Inside the column of a levitated pump, a magnet core and a motor stator, both 72 mm across, sit shrunk in a 71.91 mm bore, and this part keeps them apart and in line. They are stacked on a mandrel first, and the hot aluminium column is then slid over the stack. From the facing surfaces, coil ends project 4 mm on the core and 8 mm on the motor, out to 30.5 mm radius, and must not touch each other. Both neighbours have four notches in their outside, 5 mm wide and 3.5 mm deep, 90° apart; these must line up, and leads up to 2.3 mm thick run through two of them and past this part. It bears under 20 N while the stack is built, should not carry magnetic field from one neighbour to the other, and is later cast in resin. A pump takes two, so 1,000 a year.

Cables and coil ends need the inside, and the load while stacking is only the stack's weight, so a thin hoop at the very edge does the job. The column adds more as it cools: it grips the cores, then shortens and squeezes the hoop between them. The top of the stack bears on a shoulder in the column, so the upper of the two hoops takes the drag on all that lies below it: the 28 mm long motor, an 18 mm magnet core and a small sensor core. With at most 16 MPa of grip and a friction of 0.2, these slip before 32 kN. That is 200 MPa on the hoop's 160 mm² of edge, and 304 yields at 205 MPa or more, so there is next to no margin. But a hoop that yields can't lose much length: once it grips, the column shortens by only 0.125% more than the cores, which is 0.15 mm over the whole 118 mm stack, and the coil ends have 2 mm between them. It is laser-cut from 0.8 mm 304 as a flat strip with its tabs, then rolled. 304 is practically non-magnetic, so it doesn't link the two fields.

- Length: 14 mm between the edges that bear on the neighbours. Less 4 and 8 mm of coil ends, 2 mm stays free.
- Outside: 71.8 mm, which leaves 0.05 mm all round in the bore.
- Tabs: four on each edge, 1.5 mm long and 4.7 mm wide. In the 5 mm notches they have 0.3 mm of play, so they line up core and motor.
- Cables: the hoop is 70.2 mm inside, so 2.6 mm of each notch's depth stays open under the tab for a 2.3 mm cable.
- Seam: left open by 1.2 mm. The hoop needs no weld, but nothing holds it round on the mandrel. It must therefore measure 71.5 to 71.9 mm outside as it lies free, so that it doesn't stand out past the 72 mm cores and catch the hot column.

CAD program (build123d, mm):

```python
"""Motor spacer."""

from collections import namedtuple
from build123d import *

Ring = namedtuple("Ring", "radius count start")  # a circle of holes
Core = namedtuple("Core", "length poles start pole_w coil_build outside_r")
CORE_R = 36
WIRE_WAYS = Ring(34.5, 4, 45)
WAY_AZIMUTHS = range(WIRE_WAYS.start, 360, 360 // WIRE_WAYS.count)
MAGNET = Core(18, 8, 22.5, 7, 4, CORE_R)
MAGNET_Z = (26, 100)
MOTOR_Z = 63
MOTOR_L = 28
MOTOR_SPACER_L = MOTOR_Z - MAGNET_Z[0] - (MOTOR_L + MAGNET.length) / 2
HOOP_R, HOOP_T, HOOP_ARC, TAB_ARC, TAB_L = 35.1, 0.8, 358, 7.5, 1.5  # these spacers are rolled from sheet


def section(*corners):
    """Half section of a turned piece. A corner is (r, z), or (r, z, chamfer or fillet, size)."""
    with BuildSketch(Plane.XZ) as sketch:
        Polygon(*[corner[:2] for corner in corners], align=None)
        for r, z, blend, size in (corner for corner in corners if len(corner) > 2):
            blend(sketch.vertices().sort_by_distance((r, z))[0], size)
    return sketch.sketch


def band(r0, r1, z0, z1):
    return section((r0, z0), (r1, z0), (r1, z1), (r0, z1))


length = MOTOR_SPACER_L

with BuildPart() as hoop:  # its edges space two cores and its tabs, in their notches, line them up
    revolve(band(HOOP_R, HOOP_R + HOOP_T, 0, length), revolution_arc=HOOP_ARC)
    for azimuth in WAY_AZIMUTHS:
        revolve(Rot(0, 0, azimuth - TAB_ARC / 2) * band(HOOP_R, HOOP_R + HOOP_T, -TAB_L, length + TAB_L), revolution_arc=TAB_ARC)

result = hoop.part
```
